Three identical windings, 4,500 a year in all, drive a 28-pole joint motor, each carrying 11.5 A crest for long periods and 29 A briefly in a dry room. The core has 24 teeth, 2.6 mm wide plus 0.2 mm of insulation on each side, in slots from radius 23.2 to 34.3 with 2.0 mm clear mouths; z runs rearward from the output face, and the core fills z 5 to 18.3. A turning plate lies at z 2.1 in front and a fixed floor at z 22.1 behind, with a fixed metal shoulder out to radius 21.75 between the core and the floor, while a star conductor of 1 mm wire will lie at radius 30, z 21.3. The other end must pass through the floor and offer at least 4 mm of straight wire for a lead at z 25.1.

One unbroken length of enamelled copper avoids joints between coils. The 1 mm wire passes the 2.0 mm slot mouths and suits a flyer winder.

A phase takes eight of the 24 teeth, in four neighbouring pairs 90° apart. With 14 pole pairs, one tooth pitch is 210 electrical degrees, so the second tooth of a pair is wound the other way and the two add up only 30° apart. A quarter turn is 180° electrically, so each next pair is reversed.

Each coil has nine turns at 1.1 mm pitch, from radius 24.7 to 33.5, in one layer. The first tooth is wound outward and the second inward, so the wire ends near the yoke, where the jumpers run.

The front turns crown at z 3.1 on the wire's centre, clear of the plate. The jumpers climb as they go round, so that three phases nest in front of the floor. The start laps the star conductor over 8°.

The part in CadQuery (millimetres):

```python
"""Phase winding."""

import math
import cadquery as cq

TEETH = 24
STACK_Z = 5
TOOTH_W = 2.6
SHEETS = 38
SHEET_T = 0.35
COAT = 0.2  # epoxy in the slots and on both ends of the bonded stack
TOOTH_ANGLE = 360 / TEETH
STACK_L = SHEETS * SHEET_T  # gauged under pressure to +0.1 / -0.25 before bonding, by a sheet more or less
STACK_END_Z = STACK_Z + STACK_L
WIRE_D, ENAMEL, TURNS, FIRST_TURN_R = 1, 0.05, 9, 24.7
TURN_PITCH, COIL_HALF = WIRE_D + 2 * ENAMEL, (TOOTH_W + WIRE_D) / 2 + COAT + ENAMEL
COIL_FRONT_Z = 3.1  # crown of the front turns, on the wire's centre line
COIL_PAIRS = [(0, 1), (6, -1), (12, 1), (18, -1)]  # first tooth and its sense
WIRE_BEND = 1.5
COIL_REAR_Z = STACK_END_Z + STACK_Z - COIL_FRONT_Z
CROSSOVER_Z = COIL_REAR_Z + TURN_PITCH
JUMPER_WAY, JUMPER_BEND = [(0.08, 23.6, 19.5), (0.22, 23.5, 19.1), (0.5, 22.6, 20.3), (0.78, 23.6, 21.1), (0.93, 23.7, 21.3)], 12
STAR_R, STAR_LAP = 30, 8  # the lap is in degrees
TAIL_L, TAIL_LEAN, TAIL_Z = 6, 25, 25.1  # the end that a lead is soldered to


def polar(radius, angle, z=0):
    return cq.Vector(radius * math.cos(math.radians(angle)), radius * math.sin(math.radians(angle)), z)


def on_tooth(tooth, radius, side, z):
    """A point of the wire beside a tooth."""
    angle = tooth * TOOTH_ANGLE
    return polar(radius, angle, z) + polar(side * COIL_HALF, angle + 90)


def bearing_of(point):
    return math.degrees(math.atan2(point.y, point.x)) % 360


def coil_corners(tooth, sense, outward):
    """One coil, as (corner, bend radius): the front turns lie square, the rear ones step on by a pitch."""
    radii = [FIRST_TURN_R + k * TURN_PITCH for k in range(TURNS)][::1 if outward else -1]
    rear_bend = math.hypot(COIL_HALF, TURN_PITCH / 2)
    corners = []
    for r in radii:
        corners += [(on_tooth(tooth, r, -sense, COIL_REAR_Z), rear_bend), (on_tooth(tooth, r, -sense, COIL_FRONT_Z), COIL_HALF),
                    (on_tooth(tooth, r, sense, COIL_FRONT_Z), COIL_HALF), (on_tooth(tooth, r, sense, COIL_REAR_Z), rear_bend)]
    return corners[1:-1]


def jumper_corners(start, end):
    """From one pair of coils to the next, behind the yoke."""
    arc = bearing_of(end) - bearing_of(start)
    first, *between, last = [polar(radius, bearing_of(start) + share * arc, z) for share, radius, z in JUMPER_WAY]
    return [(start, WIRE_BEND), (first, WIRE_BEND), *[(corner, JUMPER_BEND) for corner in between], (last, WIRE_BEND), (end, WIRE_BEND)]


def tail_corners():
    """The knee of a winding's end behind the housing's floor, and the end itself."""
    knee = on_tooth(COIL_PAIRS[-1][0] + 1, FIRST_TURN_R, 1, TAIL_Z)
    return [(knee, WIRE_BEND), (knee + polar(TAIL_L, bearing_of(knee) + 90 + TAIL_LEAN), 0)]


def winding_corners():
    """A whole phase, from the star point to the lead."""
    star = bearing_of(on_tooth(0, STAR_R, -1, 0))
    corners = [(polar(STAR_R - WIRE_D, star - STAR_LAP, CROSSOVER_Z), 0), (polar(STAR_R - WIRE_D, star, CROSSOVER_Z), WIRE_BEND),
               (on_tooth(0, FIRST_TURN_R, -1, CROSSOVER_Z), WIRE_BEND)]
    last_r, left = FIRST_TURN_R + (TURNS - 1) * TURN_PITCH, None
    for tooth, sense in COIL_PAIRS:
        if left is not None:
            corners += jumper_corners(left, on_tooth(tooth, FIRST_TURN_R, -sense, CROSSOVER_Z))
        corners += coil_corners(tooth, sense, outward=True)
        corners += [(on_tooth(tooth + k, last_r, sense, CROSSOVER_Z), WIRE_BEND) for k in (0, 1)]
        corners += coil_corners(tooth + 1, -sense, outward=False)
        left = on_tooth(tooth + 1, FIRST_TURN_R, -sense, COIL_REAR_Z)
    return corners + tail_corners()


def bent_wire(corners):
    """The straights and arcs of a wire that is bent round (corner, radius)."""
    edges, here = [], corners[0][0]
    for (before, _), (corner, radius), (after, _) in zip(corners, corners[1:], corners[2:]):
        way_in, way_out = (corner - before).normalized(), (after - corner).normalized()
        setback = radius * math.tan(way_in.getAngle(way_out) / 2)
        start, end = corner - way_in * setback, corner + way_out * setback
        if (start - here).Length > 1e-6:
            edges.append(cq.Edge.makeLine(here, start))
        edges.append(cq.Edge.makeTangentArc(start, way_in, end))
        here = end
    return edges + [cq.Edge.makeLine(here, corners[-1][0])]


run = bent_wire(winding_corners())
winding = (
    cq.Workplane(cq.Plane(origin=run[0].startPoint(), normal=run[0].tangentAt(0)))
    .circle(WIRE_D / 2)
    .sweep(cq.Wire.assembleEdges(run), transition="transformed")
)

result = winding
```
